- Joins a suction cup to the turning tool flange of a picking robot and leads the air through.
- Datum: the flange's lower face and axis; mm.
- Flange above, ISO 9409-1-31.5-4-M5: 40 across, recess 20 in diameter and 4 deep, four M5 threads on a 31.5 circle. A 5 mm pin hole lies on the same circle, midway between two threads. A 5 mm air bore opens in the recess.
- Suction cup below: G1/4 male stem, 9 long.
- The screws must be reachable from below with the suction cup off.
- Air: 0.6 bar vacuum to hold, 1 bar to blow off; no leak at the flange.
- Load: 3 kg at 15 m/s², so 74 N down or 45 N sideways.
- Wet cleaning; low mass wanted.
- 200 a year.

The loads are small, so the interfaces shape the piece. It is nearly all round: turned from 6061-T6 bar, with only the flange holes made on the mill, then anodised.

A spigot of 19.92 mm centres it in the 20 mm recess. The spigot is 3.6 mm high and cannot bottom. A step in its top leaves 1.6 mm for an O-ring of 2 mm cord, a squeeze of 20%, so the joint seals when the flange faces meet.

The flange is 40 mm across and 6 mm thick. Below it the body narrows to 22 mm. The M5 heads reach inward to 11.5 mm radius and so clear the 11 mm body by 0.5 mm. A pressed dowel fixes the angle.

The body is 22 mm long in all. The G1/4 thread is 11 mm deep for the 9 mm stem, with 4.4 mm of wall round it, and a 5 mm bore continues the air way.

CAD program (FreeCAD, mm):

```python
"""Cup holder."""

import math
import FreeCAD as App
import Part
from FreeCAD import Vector

CLEAR = {3: 3.4, 4: 4.5, 5: 5.5, 6: 6.6, 8: 9, 10: 11, 12: 13.5}
SPIGOT_PLAY = 0.08
LEAD_IN = 0.5
AIR_BORE = 5
TOOL_D = 40
TOOL_PCD = 31.5
TOOL_RECESS_D = 20
TOOL_RECESS = 4
TOOL_PIN_D = 5
HOLDER_FLANGE = 6
HOLDER_D = 22
HOLDER_L = 22
STEM_D = 13.157
STEM_L = 9


def polar(radius, angle):
    return radius * math.cos(math.radians(angle)), radius * math.sin(math.radians(angle))


def circle_of(diameter, count, start=0):
    return [polar(diameter / 2, start + 360 * k / count) for k in range(count)]


def section(corners):
    """A half section of (radius, z), to revolve about Z."""
    points = [Vector(r, 0, z) for r, z in corners]
    return Part.Face(Part.makePolygon(points + points[:1]))


TOOL_HOLES, TOOL_PIN = circle_of(TOOL_PCD, 4, 45), polar(TOOL_PCD / 2, 0)
HOLDER_SPIGOT, HOLDER_RING, STEM_DRILL, TOOL_PIN_GRIP = TOOL_RECESS - 0.4, 12, 11.8, 0.03


def holder_section():
    r = (TOOL_RECESS_D - SPIGOT_PLAY) / 2
    return [(AIR_BORE / 2, HOLDER_SPIGOT - 1.2), (HOLDER_RING / 2 + 2.4, HOLDER_SPIGOT - 1.2), (HOLDER_RING / 2 + 2.4, HOLDER_SPIGOT), (r - LEAD_IN, HOLDER_SPIGOT), (r, HOLDER_SPIGOT - LEAD_IN), (r, 0), (TOOL_D / 2, 0),
            (TOOL_D / 2, -HOLDER_FLANGE), (HOLDER_D / 2, -HOLDER_FLANGE), (HOLDER_D / 2, LEAD_IN - HOLDER_L), (HOLDER_D / 2 - LEAD_IN, -HOLDER_L), (AIR_BORE / 2, -HOLDER_L)]


holder = section(holder_section()).revolve(Vector(0, 0, 0), Vector(0, 0, 1), 360)

holes = [
    Part.makeCylinder(STEM_D / 2, STEM_L + 2, Vector(0, 0, -HOLDER_L)),
    Part.makeCylinder(STEM_DRILL / 2, STEM_L + 5, Vector(0, 0, -HOLDER_L)),
]
for x, y in TOOL_HOLES:
    holes.append(Part.makeCylinder(CLEAR[5] / 2, HOLDER_FLANGE, Vector(x, y, -HOLDER_FLANGE)))
holes.append(Part.makeCylinder((TOOL_PIN_D - TOOL_PIN_GRIP) / 2, HOLDER_FLANGE, Vector(*TOOL_PIN, -HOLDER_FLANGE)))

for hole in holes:
    holder = holder.cut(hole)

result = holder.removeSplitter()
Part.show(result)
```
